In each finger of a small robotic hand, a link ties the first bone to the fingertip so that the tip curls with the finger. The two pins are 20.5 mm apart and parallel within 2°. On each sits a brass bush with a sleeve 3.94 across and 1.45 long, closed by a 7 mm flange on the outer side. The link must turn freely on both.

The tip joint's locknut, 5 mm across flats, sits beside the link. With the finger open its centre comes within 6.2 mm of the line between the pins, 11.4 mm from the first one; otherwise it is further off. Spare nuts may be the tall kind, which reach into the link's level.

The pull is 35 N at most, when a fingertip is blocked and the servo stalls. Classroom use; 5,000 a year.

Start with the nut. A straight bar as wide as its 7 mm eyes has its edge 2.7 mm from the nut's centre, and the nut's corners reach 2.9 mm. So the link bows away: its hollow side is an arc of 12 mm radius and passes the corners by 2.2 mm.

At mid-length it is 5 mm wide and its middle lies 1.5 mm off the line of pull. With 35 N that gives 6 MPa of tension and 10 MPa of bending, far below what 5052-H32 bears. Thin sheet is enough.

Sheet of 1.21 mm leaves 0.24 mm of end play on the 1.45 sleeve, which lets an eye tilt the 2° that the pins may stray.

The outline is laser-cut. Both bores are reamed to 4.00 mm, since a cut edge is too rough to run on, and countersunk 0.3 on the flange side to clear the bush's inner corner. Anodising closes them to 3.99.

The model, in build123d:

```python
"""Curved link. Its hollow side passes round the tip joint's nut."""

import math
from build123d import *

THIN = 1.21  # links
MOUTH = 0.3  # lead-in chamfer of the pivot bores
CURVED_LINK_L = 20.5
EYE_R = 3.5
BORE = 4


def polar(radius, angle):
    return Vector(radius * math.cos(math.radians(angle)), radius * math.sin(math.radians(angle)))


def heading(v):
    return math.degrees(math.atan2(v.Y, v.X))


def tangent_outline(circles):
    """A face bounded by arcs (centre, radius) and the tangents between them, anticlockwise; a negative radius is a hollow."""
    rings = [(Vector(centre), radius) for centre, radius in circles]
    pairs = list(zip(rings, rings[1:] + rings[:1]))
    normals = [heading(b - a) - math.degrees(math.acos((ra - rb) / (b - a).length)) for (a, ra), (b, rb) in pairs]
    with BuildSketch(mode=Mode.PRIVATE) as sketch:
        with BuildLine():
            for k, ((a, ra), (b, rb)) in enumerate(pairs):
                come, go = normals[k - 1], normals[k]
                sweep = (go - come) % math.copysign(360, ra)
                ThreePointArc(a + polar(ra, come), a + polar(ra, come + sweep / 2), a + polar(ra, go))
                Line(a + polar(ra, go), b + polar(rb, go))
        make_face()
    return sketch.sketch


def fitted_hole(d):
    """A reamed hole with a lead-in, which also clears the radius under a bush's flange."""
    CounterSinkHole(d / 2, d / 2 + MOUTH, counter_sink_angle=90)


outline = [((0, 0), EYE_R), ((CURVED_LINK_L / 2, -13), -12), ((CURVED_LINK_L, 0), EYE_R), ((CURVED_LINK_L / 2, -11), 15)]
with BuildPart() as link:
    extrude(tangent_outline(outline), amount=THIN)
    with Locations((0, 0, THIN), (CURVED_LINK_L, 0, THIN)):
        fitted_hole(BORE)

result = link.part
```
